Engine, tanks and controls of a transporter hang below its deck in a sheet steel housing. This piece runs along the housing's lower edge and stiffens its floor.

- Length available between the two end walls: 2,553 mm.
- Above it lies the 10 mm floor; outside it, the side wall, whose lower edge is 80 mm under the floor. Nothing may hang lower.
- Five cross members, 80 mm square, meet its inner face, centred 40, 649, 1,349, 1,949 and 2,513 mm from one end.
- Everything is welded; both ends are shut by the end walls.
- The housing weighs 2 t complete. Half of that is this piece's share, doubled for bumps.
- Road spray from below, painted after welding.
- Build rate: 40 pieces a year.

Square tube of 80 x 80 x 5 mm fills the height between floor and wall edge, and gives flat faces to everything welded to it. It is bought as S235 stock and sawn to 2,553 mm. A bent channel would twist more easily where the cross members push on one side.

I check it as if it spanned from end wall to end wall alone. Ten kilonewtons spread over 2.55 m give 3.2 kN m; with a section modulus of about 33 cm³ that is 97 MPa. Doubled for bumps it is 194 MPa, under the 235 MPa yield, and in fact the side wall helps along its whole length.

The end walls seal the tube. One 8 mm hole in the underside, at mid-length, vents it during welding and drains it later.

CAD program (CadQuery, mm):

```python
"""Base rail."""

import cadquery as cq

BOX_X = (-1355, 1210)
END_WALL_T = 6
RAIL = 80
RAIL_WALL = 5

BOX_L = BOX_X[1] - BOX_X[0]
length = BOX_L - 2 * END_WALL_T

cavity = (
    cq.Workplane("XY")
    .box(length, RAIL - 2 * RAIL_WALL, RAIL - 2 * RAIL_WALL)
    .edges("|X")
    .fillet(RAIL_WALL)
)

tube = (
    cq.Workplane("XY")
    .box(length, RAIL, RAIL)
    .edges("|X")
    .fillet(2 * RAIL_WALL)
    .cut(cavity)
    .faces("<Z")
    .workplane(origin=(0, 0, 0))
    .hole(8, RAIL_WALL + 1)  # vent and drain
)

result = tube
```
